Between a robot's wrist housing and its gripper reducer sits a piece that also carries the motor. Heights are from the reducer's upper face.

- Reducer: 204 mm case with a 140 mm spigot, 6 mm high. Eight M8 screws on a 182 mm circle come up through it. Its upper face brings its own O-ring, in a groove from 147 to 155 mm across, which seals against this piece.
- Housing: downward face with a 156 H7 bore at least 40 mm deep and threads for those eight screws, which reach 31 mm above the reducer.
- Motor: face at 49 mm, 110 mm spigot, four M8 on a 130 mm circle; 150 mm over its corners. Its input gear runs down the middle.
- The space between motor and reducer holds oil and needs a filler that can be reached from outside.
- The gripper's zero position is checked with a two-pin gauge held against the outside. One 6 mm pin enters this piece, 135° anticlockwise from the motor's plugs seen from above; the other enters the gripper's flange below.
- Torque: 1.4 kN m peak from the reducer.
- Weight hangs 2.85 m from the shoulder. 300 a year.

All the fits are round and share one axis, so I turn the piece from 6061-T6 bar. It weighs about 1.6 kg; in steel it would be 4.7 kg at the end of the arm.

A 204 mm flange, 14 mm thick, lies between reducer and housing. The eight long screws clamp both joints at once and still have 17 mm of thread in the housing. A thicker flange would shorten that.

Above it a 155.96 mm spigot centres in the housing and rises to 49 mm, where the motor seats in a 110 H7 bore. A step round that bore holds an O-ring against the oil. Below, a 140 H7 register 8 mm deep leaves 2 mm over the reducer's spigot.

The flange's rim is the only part that stays visible. It gets the M8 × 1 filler thread, with a 5 mm way inward, and a reamed 6 mm hole for the zero gauge.

The part in CadQuery (millimetres):

```python
"""Wrist adapter."""

import math
import cadquery as cq

LEAD_IN = 0.8
SLIP = 0.04
TAP_DRILL = {8: 6.8}
CLEAR = {8: 9}
GEAR_OD, GEAR_SPIGOT, GEAR_SPIGOT_H = 204, 140, 6
CASE_BOLTS_PCD, CASE_BOLTS_COUNT = 182, 8
MOTOR_SPIGOT, MOTOR_PCD = 110, 130  # IEC 60072 flange FF130
GROOVE_W, GROOVE_DEPTH = 2.8, 1.5  # for a 2 mm cord: squeezed by 25%
WRIST_FLOOR, WRIST_ADAPTER_T, WRIST_MOTOR_Y, WRIST_BORE = -120, 14, -85, 156
WRIST_MOTOR_Z = WRIST_MOTOR_Y - WRIST_FLOOR + WRIST_ADAPTER_T  # above the reducer's face


def bore_of(d, depth, mouth_d, mouth_depth):
    """A drilled hole with its point and a wider mouth, down from the origin."""
    return (
        cq.Workplane("XZ")
        .polyline([
            (0, 0),
            (mouth_d / 2, 0),
            (mouth_d / 2, -mouth_depth),
            (d / 2, -mouth_depth),
            *([(d / 2, -depth)] if depth > mouth_depth else []),
            (0, -depth - 0.3 * d),
        ])
        .close()
        .revolve(360, (0, 0, 0), (0, 1, 0))
        .val()
    )


def drill_of(d, depth):
    """A plain drilled hole with its point, down from the origin."""
    return (
        cq.Workplane("XZ")
        .polyline([(0, 0), (d / 2, 0), (d / 2, -depth), (0, -depth - 0.3 * d)])
        .close()
        .revolve(360, (0, 0, 0), (0, 1, 0))
        .val()
    )


spigot_r, od_r = GEAR_SPIGOT / 2, GEAR_OD / 2
hub_r = (WRIST_BORE - SLIP) / 2
motor_r = MOTOR_SPIGOT / 2
rebate_r, rebate_z = motor_r + GROOVE_W, WRIST_MOTOR_Z - GROOVE_DEPTH
recess_z = GEAR_SPIGOT_H + 2

section = [
    (spigot_r, LEAD_IN),
    (spigot_r + LEAD_IN, 0),
    (od_r - 1, 0),
    (od_r, 1),
    (od_r, WRIST_ADAPTER_T - 1),
    (od_r - 1, WRIST_ADAPTER_T),
    (hub_r, WRIST_ADAPTER_T),
    (hub_r, WRIST_MOTOR_Z - 1),
    (hub_r - 1, WRIST_MOTOR_Z),
    (rebate_r, WRIST_MOTOR_Z),
    (rebate_r, rebate_z),
    (motor_r + 0.3, rebate_z),
    (motor_r, rebate_z - 0.3),
    (motor_r, recess_z),
    (spigot_r, recess_z),
]
piece = cq.Workplane("XZ").polyline(section).close().revolve(360, (0, 0, 0), (0, 1, 0))

# case bolts
case_bolts = (
    cq.Workplane("XY", origin=(0, 0, -1))
    .polarArray(CASE_BOLTS_PCD / 2, 180 / CASE_BOLTS_COUNT, 360, CASE_BOLTS_COUNT)
    .circle(CLEAR[8] / 2)
    .extrude(WRIST_ADAPTER_T + 2)
)
piece = piece.cut(case_bolts)

# M8 motor screws
motor_screw = bore_of(TAP_DRILL[8], 21, 8, 18)
motor_screws = (
    cq.Workplane("XY", origin=(0, 0, WRIST_MOTOR_Z))
    .polarArray(MOTOR_PCD / 2, 45, 360, 4)
    .eachpoint(lambda at: motor_screw.moved(at), True)
)
piece = piece.cut(motor_screws)

# M8 x 1 filler, drilled on into the reducer's spigot recess
WRIST_FILLER = cq.Plane(origin=(0, od_r, WRIST_ADAPTER_T / 2), xDir=(1, 0, 0), normal=(0, 1, 0))
for tool in (bore_of(7, 13, 8, 11), drill_of(5, (GEAR_OD - GEAR_SPIGOT) / 2 + 1)):
    piece = piece.cut(cq.Workplane(obj=tool.moved(WRIST_FILLER.location)))

# reamed zero mark hole
c, s = math.cos(math.radians(135)), math.sin(math.radians(135))
ADAPTER_ZERO = cq.Plane(origin=(od_r * c, od_r * s, WRIST_ADAPTER_T / 2), xDir=(0, 0, -1), normal=(c, s, 0))
piece = piece.cut(cq.Workplane(obj=bore_of(5.8, 10, 6, 10).moved(ADAPTER_ZERO.location)))

result = piece
```
